The head closes a gripper's air cylinder and carries its two swinging jaws. Heights are from the joint face, on the cylinder's axis.

- Cylinder: 32 mm bore, which its own hard coat closes to 31.97 mm, sealed by an O-ring 29 x 1.5; M4 threads at (±12, ±16.5); 2 mm dowel at (16, 10), standing 2.5 mm proud.
- Rod: 5.94 mm, central, sealed by a quad ring 6.07 x 1.78.
- Piston: its 26.8 mm cup has its floor at -12.7 and must stop after rising 4.96 mm.
- Spring: 26 mm outside, 21.2 mm inside, upper end at +3.6, up to 161 N.
- Jaws: 11.72 mm wide plus a 0.2 mm shim, on 5 m6 x 24 pins at x = ±15.5, height 16. They sweep 10.8 mm below the pins; about 450 N per pin.
- Crossbar: 11.6 mm wide, moving between the jaws.
- Two switch sleeves, 4.9 x 5.1 mm, in front at heights 10 and 19, each clamped by an M2.5 screw from above.
- 8 bar; at most 55 g; 1,000 a year.

The mass limit calls for aluminium; 7075-T6 also suits the pressed pins and small threads. Spigot and rod guide are turned in one chucking, so they share an axis. The rest is milled, then hard anodised with the pin bores and the threads plugged: the coat takes 0.03 mm off a bore, and would raise the pins' light press from about 0.02 to 0.05 mm. It would take 0.06 mm off a thread's pitch diameter, where the M3 and M2.5 screws may have only 0.02 mm of play.

The coat also adds 0.03 mm to the spigot. Turned to 31.94 mm, it would grow to 31.97 mm and have no play in the cylinder's coated bore of 31.97 mm. It is therefore turned to 31.91 mm and grows to 31.94 mm, which leaves 0.03 mm.

A 13 mm boss hangs 7.74 mm below the joint. It stops the piston at 4.96 mm and makes the rod guide 12.7 mm long without adding height. The spring stands around it in a ring-shaped seat, which leaves 1.4 mm of metal under the jaw slot.

The slot is 12 mm wide between 6 mm cheeks. Its floor lies 11 mm below the pins, just clear of the jaws. Each pin presses into both cheeks at 450 / (2 × 5 × 6) = 7.5 MPa. An M3 set screw from the rear cheek's top locks it.

The switch seats lie one above the other, so an upright clamp screw for the lower would cross the upper. The two screw holes lean 34° and 55° instead. Each seat ends in a shoulder that keeps the sleeve out of the slot.

CAD program (build123d, mm):

```python
"""Head. z = 0 is the joint face."""

from math import cos, radians, tan
from build123d import *

BODY = 40  # square
CORNER = 2
EDGE = 0.3  # edge break, and the lead-in of holes
CYLINDER_H = 20
FLANGE_H = 7
HEAD_H = 23
CHEEKS_W = 24
CHEEK_CHAMFER = 1
SLOT_W = 12
SLOT_FLOOR = 5  # over the joint face
SCREW_X, SCREW_Y = 12, 16.5  # the rear pair mirrors the front
SCREW_HOLE = 4.5
NOTCH_W, NOTCH_DEPTH = 8, 4
DOWEL_AT = (16, 10)  # clocks the head
DOWEL_HOLE, DOWEL_HOLE_DEPTH = 2.1, 3  # in the head
FLOOR = 3.5
SPIGOT_D, SPIGOT_L = 31.91, 3.5  # the hard coat adds 0.03 to the diameter
ORING_GROOVE_D = 29.6
ORING_GROOVE_W = 2
ORING_LAND = 0.6
QUAD_GROOVE_W = 2.15
BOSS_D = 13
GUIDE_D = 6  # H7
ROD_GROOVE_D, ROD_GROOVE_LAND = 9, 1.5  # quad ring 6.07 x 1.78
SPRING_SEAT_D, SPRING_SEAT_DEPTH = 26.8, 3.6
PISTON_FLOOR = 3.8
LOBE_X = 2.5
PIVOT_X, PIVOT_H = 15.5, 16  # PIVOT_H over the joint face
CLOSED, OPEN_ANGLE = -2, 20  # the jaws' end positions, in degrees outward of parallel
FORK_DROP = 3.5
PIN_SEAT_D = 4.99  # a light press in both cheeks
PIN_SCREW_D = 3
PIN_SCREW_SINK = 0.5
SEAT_D = 5
SEAT_DEPTH, SEAT_THROAT = 5.2, 4.2  # the shoulder keeps the sleeve out of the jaw slot
SEAT_LOW, SEAT_HIGH = 10, 19  # over the joint face
CLAMP_D = 2.5
CLAMPS = [(SEAT_LOW, -34, 3.3, 7), (SEAT_HIGH, 55, 2.6, 5.05)]
POINT = tan(radians(31))  # height of a 118 degree drill point over its radius
HALF = BODY / 2
CHEEK_Y = (CHEEKS_W + SLOT_W) / 4
SCREWS = [(sx * SCREW_X, sy * SCREW_Y) for sx, sy in ((1, 1), (-1, 1), (-1, -1), (1, -1))]
PIVOT_Z = CYLINDER_H + PIVOT_H
LEVER = PIVOT_X - LOBE_X


def bar_height(angle):
    """The crossbar's height over the cylinder's base, with the jaws so many degrees outward of parallel."""
    return PIVOT_Z + LEVER * tan(radians(angle)) - FORK_DROP / cos(radians(angle))


BAR_Z = bar_height(CLOSED)
STROKE = round(bar_height(OPEN_ANGLE) - BAR_Z, 2)
CUP_Z = FLOOR + PISTON_FLOOR
BOSS_L = CYLINDER_H - CUP_Z - STROKE  # the boss stops the piston
ON_FLOOR = (Align.CENTER, Align.CENTER, Align.MIN)
HANGING = (Align.CENTER, Align.CENTER, Align.MAX)


def turned(points):
    """A solid of revolution about z through (radius, z) points."""
    with BuildPart(mode=Mode.PRIVATE) as solid:
        with BuildSketch(Plane.XZ):
            Polygon(*points, align=None)
        revolve(axis=Axis.Z)
    return solid.part


def drilled(d, depth, lead=0, point=True):
    """A hole down from z = 0, with its lead-in and the drill's point."""
    r = d / 2
    mouth = [(r + lead, 0), (r, -lead)] if lead else [(r, 0)]
    return turned([(0, 0), *mouth, (r, -depth), (0, -depth - r * POINT * point)])


def mouth(d, lead=EDGE):
    """The lead-in of a hole that opens up at z = 0."""
    return turned([(0, 0), (d / 2 + lead, 0), (0, -d / 2 - lead)])


def footprint():
    with BuildSketch(mode=Mode.PRIVATE) as plan:
        Rectangle(BODY, BODY)
        chamfer(plan.vertices(), CORNER)
    return plan.sketch


def under(x, y, z=0):
    return Location((x, y, z), (180, 0, 0))


def facing_front(x, y, z):
    return Location((x, y, z), (90, 0, 0))


def facing_rear(x, y, z):
    return Location((x, y, z), (-90, 0, 0))


def on_clamp_axis(seat, lean, out):
    """A place on a clamp screw's axis in the head, so far out from its seat's centre."""
    return Location((0, -CHEEK_Y, seat), (0, lean, 0)) * Location((0, 0, out))


outer, inner, spigot, groove = CHEEKS_W / 2, SLOT_W / 2, SPIGOT_D / 2, ORING_GROOVE_D / 2
plan = footprint()
underside = turned([
    (0, 0), (spigot, 0), (spigot, -ORING_LAND), (groove, -ORING_LAND), (groove, -ORING_LAND - ORING_GROOVE_W),
    (spigot, -ORING_LAND - ORING_GROOVE_W), (spigot, -SPIGOT_L + EDGE), (spigot - EDGE, -SPIGOT_L),
    (BOSS_D / 2, -SPIGOT_L), (BOSS_D / 2, -BOSS_L + EDGE), (BOSS_D / 2 - EDGE, -BOSS_L), (0, -BOSS_L)])
spring_seat = turned([
    (BOSS_D / 2, -SPIGOT_L), (SPRING_SEAT_D / 2 + EDGE, -SPIGOT_L), (SPRING_SEAT_D / 2, -SPIGOT_L + EDGE),
    (SPRING_SEAT_D / 2, SPRING_SEAT_DEPTH), (BOSS_D / 2, SPRING_SEAT_DEPTH)])
guide = drilled(GUIDE_D, BOSS_L + SLOT_FLOOR, EDGE, point=False)
dowel_hole = drilled(DOWEL_HOLE, DOWEL_HOLE_DEPTH, EDGE)
pivot_mouth = mouth(PIN_SEAT_D)
switch_seat = drilled(SEAT_D, SEAT_DEPTH, EDGE, point=False) + drilled(SEAT_THROAT, outer - inner, point=False)
pin_screw_hole = drilled(PIN_SCREW_D, HEAD_H - PIVOT_H, PIN_SCREW_SINK, point=False)
with BuildPart() as head:
    extrude(plan, amount=HEAD_H)
    chamfer(head.edges().group_by(Axis.Z)[0], EDGE)
    # Flange, cheeks and jaw slot
    with BuildSketch(Plane.YZ) as section:
        Rectangle(BODY, FLANGE_H, align=(Align.CENTER, Align.MIN))
        Rectangle(CHEEKS_W, HEAD_H, align=(Align.CENTER, Align.MIN))
        with Locations((0, SLOT_FLOOR)):
            Rectangle(SLOT_W, HEAD_H, align=(Align.CENTER, Align.MIN), mode=Mode.SUBTRACT)
        chamfer([v for v in section.vertices() if v.Y > HEAD_H - 1 or (abs(v.X) > outer + 1 and v.Y > 1)], EDGE)
    extrude(amount=HALF, both=True, mode=Mode.INTERSECT)
    with BuildSketch(Plane.XZ) as front:
        Rectangle(BODY, HEAD_H, align=(Align.CENTER, Align.MIN))
        chamfer(front.vertices().group_by(Axis.Y)[-1], CHEEK_CHAMFER)
    extrude(amount=HALF, both=True, mode=Mode.INTERSECT)
    # Spigot, spring seat, rod guide and its seal groove
    add(underside)
    add(spring_seat, mode=Mode.SUBTRACT)
    with Locations(under(0, 0, -BOSS_L)):
        add(guide, mode=Mode.SUBTRACT)
    with Locations((0, 0, -BOSS_L + ROD_GROOVE_LAND)):
        Cylinder(ROD_GROOVE_D / 2, QUAD_GROOVE_W, align=ON_FLOOR, mode=Mode.SUBTRACT)
    with Locations(under(*DOWEL_AT)):
        add(dowel_hole, mode=Mode.SUBTRACT)
    # Housing screws, in notches that open to the front and the rear
    with BuildSketch(Plane.XY.offset(FLANGE_H)):
        with GridLocations(2 * SCREW_X, BODY, 2, 2):
            SlotCenterToCenter(BODY - 2 * SCREW_Y, NOTCH_W, rotation=90)
    extrude(amount=-NOTCH_DEPTH, mode=Mode.SUBTRACT)
    with Locations(SCREWS):
        Cylinder(SCREW_HOLE / 2, FLANGE_H, align=ON_FLOOR, mode=Mode.SUBTRACT)
    # Pivot bores, with their set screws in the rear cheek
    for x in (-PIVOT_X, PIVOT_X):
        with Locations(facing_front(x, 0, PIVOT_H)):
            Cylinder(PIN_SEAT_D / 2, CHEEKS_W, mode=Mode.SUBTRACT)
        with Locations(facing_front(x, -outer, PIVOT_H), facing_rear(x, outer, PIVOT_H)):
            add(pivot_mouth, mode=Mode.SUBTRACT)
        with Locations((x, CHEEK_Y, HEAD_H)):
            add(pin_screw_hole, mode=Mode.SUBTRACT)
    # Stepped switch seats in the front cheek, each with a slanted clamp screw
    for seat, lean, entry, start in CLAMPS:
        with Locations(facing_front(0, -outer, seat)):
            add(switch_seat, mode=Mode.SUBTRACT)
        with Locations(on_clamp_axis(seat, lean, start)):
            Cylinder(CLAMP_D / 2, start, align=HANGING, mode=Mode.SUBTRACT)
            Cylinder(entry / 2, HEAD_H, align=ON_FLOOR, mode=Mode.SUBTRACT)

result = head.part
```
